A 550 g sculpture is levelled by sliding its three feet up or down. This part joins a foot to its leg. Heights are above the plinth, at mid-adjustment.

- The foot is a steel disc with a boss. The boss's top face is at 8 mm, with an M3 thread right through, 8 mm long.
- The leg guides the part in three holes of 4.2 mm, in plates 5 mm thick centred at 55, 77.5 and 100 mm.
- An M2 screw locks it from the side at 77.5 mm.
- Travel is 3 mm up and 3 mm down. It must stay in all three guides throughout.
- Loads: 5.4 N upward, and 5 N sideways at the plinth if the sculpture is dragged.
- It is seen through clear parts, indoors.
- Six a year.

A plain turned rod suits the round guides. I choose brass C360, which turns cleanly and looks right bare.

The diameter is 4 mm, 0.2 mm under the guide holes. From the shoulder on the foot's boss the rod is 98.5 mm long, so its top stands at 106.5 mm. With the foot 3 mm down, the top is at 103.5 mm, still above the highest guide's upper face at 102.5 mm.

Below the shoulder is an M3 spigot 6 mm long, which ends 2 mm short of the foot's underside. A 1 mm relief groove lets the shoulder seat square.

Dragging bends the rod most at the lowest guide, with the foot fully down: 5 N x 55.5 mm / 6.3 mm³ = 44 MPa, which brass bears easily. Both ends have 0.4 mm chamfers, to lead into the guides and the foot.

The model, in FreeCAD:

```python
"""Foot rod. Its shoulder lies at z = 0."""

import FreeCAD as App
import Part
from FreeCAD import Vector

EDGE = 0.4  # chamfer of turned pieces
M3 = 3  # diameters of metric threads
PITCH = {M3: 0.5}
FOOT_ROD_D, FOOT_ROD_TOP, FOOT_ROD_THREAD = 4, 106.5, 6
FOOT_BOSS_TOP = 8
RELIEF_W = 1  # of a thread's relief groove

length = FOOT_ROD_TOP - FOOT_BOSS_TOP
rod = Part.makeCylinder(FOOT_ROD_D / 2, length)
thread = Part.makeCylinder(M3 / 2, FOOT_ROD_THREAD - RELIEF_W, Vector(0, 0, -FOOT_ROD_THREAD))
# thread relief
relief = Part.makeCylinder(M3 / 2 - 0.7 * PITCH[M3], RELIEF_W, Vector(0, 0, -RELIEF_W))
rod = rod.fuse(relief).fuse(thread).removeSplitter()

ends = [e for e in rod.Edges
        if abs(e.CenterOfMass.z + FOOT_ROD_THREAD) < 1e-4
        or abs(e.CenterOfMass.z - length) < 1e-4]
rod = rod.makeChamfer(EDGE, ends)

result = rod
Part.show(result)
```
